- Needed: 10,000 a year, to carry a glass code disc and a small ring magnet on the end of a motor shaft.
- Datum: the rear face of a 12 mm shim on the shaft's shoulder, measured rearward.
- Shaft: 5.99 mm diameter, with a flat 2.5 mm from its axis, centred at 3.5 mm and 5 mm long. After removal the hub must return to the same angle.
- Disc: 32 mm outside, 10 mm bore, 1 mm thick, front face at 8 mm. Its track must be centred to 0.005 mm on the turning shaft.
- Magnet: 12 x 6.1 x 2 mm, front face at 9.3 mm, clear of the glass.
- Speed 4,500 rpm; torque from acceleration about 0.1 N m.
- Room: 16 mm diameter up to 1 mm, then 19 mm.

No bore fit will centre a disc to 0.005 mm, so the hub only supports it and leaves room to move it. The spigot is 9.8 mm in a 10 mm bore. The disc is shifted while the shaft turns, and then glued.

What the hub must supply is a face that runs true. Disc seat, spigot and 6 mm bore are therefore turned in one chucking from 6061 bar, which cuts quickly and adds little inertia.

A 17 mm flange, 1.5 mm thick, gives the disc a wide seat. The body below it is 11 mm. The spigot is 1.3 mm long, 0.3 mm more than the disc's thickness, so the magnet rests on metal and not on glass.

One M3 set screw at 3.5 mm presses on the shaft's flat and fixes the angle. It has 2.5 mm of thread. At 2.5 mm from the axis, 0.1 N m is 40 N.

CAD program (build123d, mm):

```python
"""Encoder hub."""

from build123d import *

EASE = 0.3
STUB_D = 6
STUB_Y = 88
SHIM_T = 0.5
HUB_Y, HUB_D, HUB_FLANGE_D, HUB_FLANGE_T = STUB_Y + SHIM_T, 11, 17, 1.5
DISC_Y = 96.5
DISC_BORE = 10
DISC_PLAY, HUB_SPIGOT_L = 0.2, 1.3  # room to centre the disc's track on the turning shaft
HUB_L = DISC_Y + HUB_SPIGOT_L - HUB_Y
HUB_SCREW_Y = 92
STANDING = (Align.CENTER, Align.CENTER, Align.MIN)
HANGING = (Align.CENTER, Align.CENTER, Align.MAX)


def circles(part, diameter, z):
    """The round edges of that diameter about the axis, at that height."""
    return [e for e in part.edges().filter_by(GeomType.CIRCLE) if abs(e.radius - diameter / 2) < 0.004 and (e.arc_center - Vector(0, 0, z)).length < 0.01]


seat_z, spigot = HUB_L - HUB_SPIGOT_L, DISC_BORE - DISC_PLAY
with BuildPart() as hub:
    Cylinder(HUB_D / 2, seat_z, align=STANDING)
    with Locations((0, 0, seat_z)):
        Cylinder(HUB_FLANGE_D / 2, HUB_FLANGE_T, align=HANGING)
        Cylinder(spigot / 2, HUB_SPIGOT_L, align=STANDING)
    Hole(STUB_D / 2)
    chamfer(circles(hub, STUB_D, 0) + circles(hub, spigot, HUB_L), EASE)
    with Locations(Plane((0, 0, HUB_SCREW_Y - HUB_Y), z_dir=(-1, 0, 0))):
        Cylinder(3 / 2, HUB_D, align=STANDING, mode=Mode.SUBTRACT)

result = hub.part
```
